- Lets a finger under the vehicle work a slide switch inside it.
- Heights in mm above the ground; lengths from the middle of the switch's travel.
- The switch hangs face down, with its face at height 42. Its lever is 4 x 3 across, ends at height 38 and travels 2 either way along its 4 mm side.
- Below it the vehicle's floor lies between heights 34.8 and 33, with a slot 8.6 x 4.6 along the travel. Around the slot a recess 20 x 8 raises the underside to 33.5.
- In line with the slot, toward the vehicle's nose, a fixed screw post rises from the floor past the part. Its near side is 8.7 from the middle.
- Nothing but the lever is there to carry or guide the part.
- Keep dirt out of the slot in both positions.
- The ground clearance elsewhere is 18.6, so the part may stand below the floor.
- Finger force only; dust and grit.
- 100,000 a year.

With only the lever to hold it, the slider becomes a cap pressed onto that lever. Its socket is 3.95 x 2.95 mm, 0.05 mm under the lever's size, and 3.7 mm deep. The lever's tip meets the socket's floor, which sets the height and leaves 0.3 mm to the switch's face. ABS has enough give for the press fit, and the piece is a simple injection moulding parted under its plate.

The plate lies at height 35.1, 0.3 mm above the floor, so it does not drag. It is 12.6 mm long. At either end of the travel its short side still reaches 6.3 - 2 = 4.3 mm, just to the end of the 8.6 mm slot, with no overlap to spare. With that slot the need to keep dirt out is missed: grit can enter at the plate's edge through the 0.3 mm gap, and any error in the switch's place opens the slot itself. A longer plate would strike the screw post, which it clears by only 8.7 - 8.3 = 0.4 mm. So the floor's designer is asked to shorten the slot to 7.6 mm, by 0.5 mm at each end, and the knob is narrow enough to suit. The plate then overlaps each end by 4.3 - 3.8 = 0.5 mm. Fine grit could still creep through the 0.3 mm gap, so a pad of soft foam 0.5 mm thick, as large as the plate and with a close hole for the knob, is stuck under the plate. The floor squeezes it to 0.3 mm, and a finger easily overcomes its light rub.

A knob passes through the slot and stands 3 mm below the floor for the finger. It is 3.6 mm across the travel, but only 2.6 mm along it: a round one of 3.6 mm would reach 2 + 1.8 = 3.8 mm and touch the shortened slot's ends. This one reaches 2 + 1.3 = 3.3 mm and keeps about 0.5 mm from them, so the switch's own stops end the movement. Its tip is rounded to 1 mm.

CAD program (build123d, mm):

```python
"""Switch slider. It is pressed on the switch's lever until the lever's tip meets the floor of its socket."""

import math
from build123d import *

LEAD_IN = 0.5
PIN_GRIP = 0.05
BOARD_Z = 50
SWITCH_H = 8
LEVER_X = 4
LEVER_Y = 3
LEVER_H = 4
NOSE_FLOOR, KNOB_L, KNOB_W, SLIDER_L, SLIDER_W, SLIDER_Z = 33, 2.6, 3.6, 12.6, 8, 35.1  # the slider hangs on the switch's lever, clear of the floor; a foam pad fills the gap


def oblong(x0, x1, y0, y1, r=0):
    return [(x0, y0, r), (x1, y0, r), (x1, y1, r), (x0, y1, r)]


def corners(points):
    """Each corner with its radius and the directions in and out."""
    spots = [Vector(p[0], p[1]) for p in points]
    for k, p in enumerate(points):
        yield spots[k], (p[2] if len(p) > 2 else 0), (spots[k] - spots[k - 1]).normalized(), (spots[(k + 1) % len(spots)] - spots[k]).normalized()


def grown(points, by):
    """The outline moved outward."""
    hand = math.copysign(1, sum(a[0] * b[1] - a[1] * b[0] for a, b in zip(points, [*points[1:], points[0]])))
    out = []
    for at, r, a, b in corners(points):
        to = at + Vector(a.Y + b.Y, -a.X - b.X) * (hand * by / (1 + a.dot(b)))
        out.append((to.X, to.Y, r and max(r + by * math.copysign(1, hand * a.cross(b).Z), 0.4)))
    return out


def outline(points):
    """A closed wire through corners (x, y) or (x, y, radius)."""
    ends, edges = [], []
    for at, r, a, b in corners(points):
        turn = math.acos(max(-1, min(1, a.dot(b))))
        reach = r * math.tan(turn / 2)
        ends.append((at - a * reach, at + (b - a).normalized() * (r / math.cos(turn / 2) - r) if reach else None, at + b * reach))
    for (start, middle, end), after in zip(ends, [*ends[1:], ends[0]]):
        if middle is not None:
            edges.append(Edge.make_three_point_arc(start, middle, end))
        edges.append(Edge.make_line(end, after[0]))
    return Wire(edges)


def block(shape, z0, z1, lean=1, grow=0, plane=Plane.XY):
    """An outline at z0, extruded to z1 with its sides leaning in by the draft angle."""
    way = plane.z_dir * math.copysign(1, z1 - z0)
    with BuildPart() as feature:
        with BuildSketch(plane.offset(z0)):
            add(Face(shape if isinstance(shape, Wire) else outline(grown(shape, grow))))
        extrude(amount=abs(z1 - z0), dir=way)
        if lean:
            draft([f for f in feature.faces() if abs(f.normal_at().dot(way)) < 0.5], Plane(plane.offset(z0).origin, z_dir=way), lean)
    return feature.solid()


top, lever = BOARD_Z - SWITCH_H - 0.3, oblong(-LEVER_X / 2, LEVER_X / 2, -LEVER_Y / 2, LEVER_Y / 2)
with BuildPart() as slider:
    add(block(oblong(-SLIDER_L / 2, SLIDER_L / 2, -SLIDER_W / 2, SLIDER_W / 2, 1.5), SLIDER_Z, SLIDER_Z + 1.4, 2))
    add(block(oblong(-3.2, 3.2, -3, 3, 0.8), SLIDER_Z + 1, top, 1))
    add([block(lever, BOARD_Z - SWITCH_H - LEVER_H, top, 0, -PIN_GRIP / 2), block(lever, top + 0.1, top - LEAD_IN - 0.1, 45, LEAD_IN)], mode=Mode.SUBTRACT)
    add(block(oblong(-KNOB_L / 2, KNOB_L / 2, -KNOB_W / 2, KNOB_W / 2, 1.2), SLIDER_Z + 0.5, NOSE_FLOOR - 3, 1))  # narrow along the travel, for a slot that the plate covers
    fillet(slider.edges().group_by(Axis.Z)[0], 1)

result = slider.part
```
